- A lever turns this pump-head shaft 180°. It draws a pressure block down onto the tube and keeps it shut unaided; turned back, it holds the block at least 12 mm up.
- Datum: shaft axis when shut; x toward the lever, y up, z from mid-length.
- Block: 11.2 mm bore, 30.6 long, keyway 6 wide reaching 9 from the axis. The shaft enters endwise. The block stops the lever at both ends.
- Walls: pockets at each end, room from z 15.5 to 20, upright guides 11.1 apart. Above y 3.1 they widen to x ±8.9, leaving ledges.
- Fixed hardened 3 mm pins cross both pockets at (-5.5, 8.5), from z 15.7 outward.
- Lever at mid-length: 3.95 mm shank, then an M3 x 0.5 foot, 5.2 long.
- Loads: tube 150 N up on the block; hand 50 N, 45 mm out on the lever.
- Wiped with 70% ethanol. 2,000 a year.

Half a turn has to clamp, lock and lift, so each end of the shaft has a finger that hooks under a fixed pin. It is turned from 17-4PH bar and its ends are milled.

The finger's nose has a 1.7 mm radius, 7 mm from the axis. It stops about 5 degrees past dead centre, so the tube's push holds the lever on its stop. It reaches 8.7 mm and passes the block's keyway.

Each finger meets its pin 43 degrees off vertical, with 75 / cos 43° = 103 N over 3.8 mm. The pressure, √(103 x 110,000 / (π x 3.8 x 0.8)) = 1,090 MPa, would dent soft 303 but not this steel.

Turned back, the fingers climb the ledges until the 11 mm shaft rests on the pins, 8.5 + √(7² - 5.5²) = 12.8 mm higher.

The cross-hole is 4 mm wide for the lever's shank and M3 beyond, so the shank takes the bending, not the thread.

The part in FreeCAD (millimetres):

```python
"""Camshaft. A finger at each end hooks under a fixed pin and draws the block down. Turned back, it climbs the wall's ledge,
and the gullet's shoulder then lifts the shaft onto the pin, where it rests with the finger hanging free."""

import FreeCAD as App
import Part
from FreeCAD import Vector
from math import acos, degrees, sqrt

CAM_D = 11
CAM_L = 39
FINGER_T = 4
THROW = 7
NOSE_R = 1.7
GULLET_R = 1.7
PIN_D = 3
PIN_AT = Vector(-5.5, 8.5, 0)
LEVER_D = 4
LEVER_M = 3
LEVER_CONE = 0.3


def beside(point, radius, distance):
    """The place at this radius that lies so far clockwise from the point."""
    angle = acos((radius ** 2 + point.Length ** 2 - distance ** 2) / (2 * radius * point.Length))
    return App.Rotation(Vector(0, 0, 1), -degrees(angle)).multVec(point) * (radius / point.Length)


NOSE_AT = beside(PIN_AT, THROW, NOSE_R + PIN_D / 2)  # past dead centre: the tube's push keeps the lever on its stop
GULLET_AT = beside(NOSE_AT, CAM_D / 2, NOSE_R + GULLET_R)


def fillet_arc(centre, radius, start, end):
    """The shorter arc from start to end."""
    middle = centre + (start + end - centre * 2).normalize() * radius
    return Part.Arc(start, middle, end).toShape()


def cam_outline():
    body_r = CAM_D / 2
    out = Vector(NOSE_AT).normalize()
    side = Vector(-out.y, out.x, 0)
    back = side * NOSE_R

    # fillet between the finger's back and the body
    root_at = out * sqrt((body_r + GULLET_R) ** 2 - (NOSE_R + GULLET_R) ** 2) + side * (NOSE_R + GULLET_R)
    root_back = root_at - side * GULLET_R
    root_body = root_at * (body_r / (body_r + GULLET_R))

    # rounded shoulder between the body and the gullet
    shoulder_r = 0.5
    shoulder_at = beside(GULLET_AT, body_r - shoulder_r, GULLET_R + shoulder_r)
    shoulder_body = shoulder_at * (body_r / (body_r - shoulder_r))
    shoulder_gullet = shoulder_at + (GULLET_AT - shoulder_at).normalize() * shoulder_r

    gullet_low = GULLET_AT * ((body_r - GULLET_R) / body_r)
    gullet_nose = GULLET_AT + (NOSE_AT - GULLET_AT).normalize() * GULLET_R

    return Part.Face(Part.Wire([
        Part.Arc(root_body, Vector(0, -body_r, 0), shoulder_body).toShape(),
        fillet_arc(shoulder_at, shoulder_r, shoulder_body, shoulder_gullet),
        Part.Arc(shoulder_gullet, gullet_low, gullet_nose).toShape(),
        Part.Arc(gullet_nose, NOSE_AT + out * NOSE_R, NOSE_AT + back).toShape(),
        Part.LineSegment(NOSE_AT + back, root_back).toShape(),
        fillet_arc(root_at, GULLET_R, root_back, root_body),
    ]))


shaft = Part.makeCylinder(CAM_D / 2, CAM_L - 2 * FINGER_T, Vector(0, 0, FINGER_T - CAM_L / 2))
finger = cam_outline().extrude(Vector(0, 0, FINGER_T))
shaft = shaft.fuse([finger.translated(Vector(0, 0, z)) for z in (CAM_L / 2 - FINGER_T, -CAM_L / 2)])

along = Vector(1, 0, 0)
seat = [
    Part.makeCylinder(LEVER_M / 2, CAM_D - LEVER_CONE, Vector(-CAM_D, 0, 0), along),
    Part.makeCone(LEVER_M / 2, LEVER_D / 2, LEVER_CONE, Vector(-LEVER_CONE, 0, 0), along),
    Part.makeCylinder(LEVER_D / 2, CAM_D, Vector(0, 0, 0), along),
]
shaft = shaft.cut(seat)

result = shaft
Part.show(result)
```
